To report a servo's angle, this small part joins the output shaft to a potentiometer below it, and any play between them becomes an error in position. Heights are from the servo's underside: the potentiometer's D shaft, 3 mm across with its flat 0.8 mm from the axis, ends at 11.9 above a fixed collar at 10.5, and the output shaft's foot is at 12.9, with a socket up to 15.4 that is 2.4 mm square with two corners cut off by 0.6 mm. At mid-travel the D's flat faces the same way as the socket's whole side, the one opposite the cut corners. The space round the coupler is 7.1 mm across, the torque is only the potentiometer's friction, assembly must be possible in one position only, and 50,000 are needed a year.

Play matters here, strength hardly does. Acetal is smooth and slightly springy, and the part is moulded in one shot with its parting at the lower face.

A round body, 4.8 mm across and 2.05 mm long, has a D socket 1.2 mm deep that stops on the end of the potentiometer's shaft. That sets its height, 0.2 mm above the collar and 0.15 mm below the output shaft. A keyed square plug, 2.3 mm long, rises into the output. The D and the cut corners each allow one position only.

Both ends are drawn 0.06 mm loose so that they always go together. Three small ribs at each end then reach 0.04 mm past the mating faces and crush as the parts are pushed home, which takes up the play.

The model, in CadQuery:

```python
"""Coupler. Keys the potentiometer to the output, one way only, and stops on its shaft's end; three ribs at each end leave no play.
Here z = 0 is its lower face, 10.7 above the servo's underside."""

import cadquery as cq

LEAD_IN = 0.3
CRUSH = 0.04
EDGE_BREAK = 0.1
SOCKET_AF = 2.4
SOCKET_KEY = 0.6
POT_SHAFT_D, POT_FLAT, POT_SHAFT_TOP = 3, 0.8, 11.9  # a D shaft, whose flat is on +x at mid-travel
COUPLER_D, COUPLER_Z, COUPLER_L, COUPLER_PLUG_L, COUPLER_PLAY = 4.8, 10.7, 2.05, 2.3, 0.06
COUPLER_RIB_PITCH, COUPLER_RIB_R = 1.6, 0.2


def level(z):
    return cq.Workplane("XY", origin=(0, 0, z))


def d_section(diameter, flat):
    """A round with one flat, on +x at that distance from its axis."""
    return (
        cq.Sketch()
        .circle(diameter / 2)
        .push([(flat + diameter / 2, 0)])
        .rect(diameter, diameter, mode="s")
        .reset()
    )


def keyed_square(across):
    """A square with its two corners on -x cut off, which fits its mate one way only."""
    return cq.Sketch().rect(across, across).vertices("<X").chamfer(SOCKET_KEY).reset()


socket, rib_offset = POT_SHAFT_TOP - COUPLER_Z, COUPLER_RIB_R - CRUSH

plug = (
    level(COUPLER_L)
    .placeSketch(keyed_square(SOCKET_AF - COUPLER_PLAY))
    .extrude(COUPLER_PLUG_L)
    .faces(">Z")
    .chamfer(LEAD_IN)
)
plug_ribs = (
    level(COUPLER_L)
    .pushPoints([(rib_offset - SOCKET_AF / 2, 0), *[(SOCKET_AF / 2 - rib_offset, j * COUPLER_RIB_PITCH / 2) for j in (-1, 1)]])
    .circle(COUPLER_RIB_R)
    .extrude(COUPLER_PLUG_L - 2 * LEAD_IN)
)
shaft_socket = (
    level(0)
    .placeSketch(d_section(POT_SHAFT_D + COUPLER_PLAY, POT_FLAT + COUPLER_PLAY / 2))
    .extrude(socket)
)
socket_ribs = (
    level(socket)
    .pushPoints([(-rib_offset - POT_SHAFT_D / 2, 0), *[(POT_FLAT + rib_offset, j * COUPLER_RIB_PITCH / 2) for j in (-1, 1)]])
    .circle(COUPLER_RIB_R)
    .extrude(2 * EDGE_BREAK - socket)
)

# the socket's mouth lies within this box, the coupler's rim does not
mouth = cq.selectors.BoxSelector((-2, -2, -1), (2, 2, 1), boundingbox=True)
coupler = (
    level(0)
    .circle(COUPLER_D / 2)
    .extrude(COUPLER_L)
    .union(plug)
    .union(plug_ribs)
    .cut(shaft_socket)
    .faces("<Z")
    .edges(mouth)
    .chamfer(EDGE_BREAK)
    .union(socket_ribs)
)

result = coupler
```
